Each of two upright support plates carries half of a leg press's backrest, and this part joins one plate to the central seat post. The post is a 100 x 50 mm tube with 14 mm corners, its side face 25 mm from the machine's middle; the plate's inner face lies parallel at 66.5 mm, and the plate is 40 mm deep there, tilted 10° with the seat. A 3,000 N push on the backrest twists each joint with 525 N m about the crosswise axis, up to 2.25 times that at the drives' peak, and 300 pieces are needed a year.

Twist is nearly the whole load, and a closed section resists it far better than a flat bar or an angle. Box tube in S355, 70 x 30 x 4 mm, encloses about 1,685 mm² at mid-wall, so the shear stress is 525 N m / (2 x 1,685 x 4) = 39 MPa, and under 90 MPa at the drives' peak.

The neighbours set the outside size. A height of 30 mm leaves 5 mm above and below on the 40 mm plate for the weld. A width of 70 mm, tilted by 10°, just stays on the post's 72 mm flat, clear of its rounded corners.

The length is the gap itself, 41.5 mm. Both faces are parallel, so the tube is sawn square and welded all round, with no mitre or machining.

The model, in CadQuery:

```python
"""Seat arm.

z = 0 is the post's side face, 25 from the machine's middle, and z points outward to the plate; y is up, tilted 10 degrees with the seat.
"""

import cadquery as cq

POST = (100, 50)
SUPPORT_T = 25
SUPPORT_Y = 79
ARM, ARM_WALL, ARM_R, ARM_L = (70, 30), 4, 8, SUPPORT_Y - SUPPORT_T / 2 - POST[1] / 2


def box_tube(w, h, wall, r, length, on="XY"):
    outer = cq.Workplane(on).rect(w, h).extrude(length).edges("|Z").fillet(r)
    bore = (
        cq.Workplane(on)
        .rect(w - 2 * wall, h - 2 * wall)
        .extrude(length)
        .edges("|Z")
        .fillet(r - wall)
    )
    return outer.cut(bore)


result = box_tube(*ARM, ARM_WALL, ARM_R, ARM_L)
```
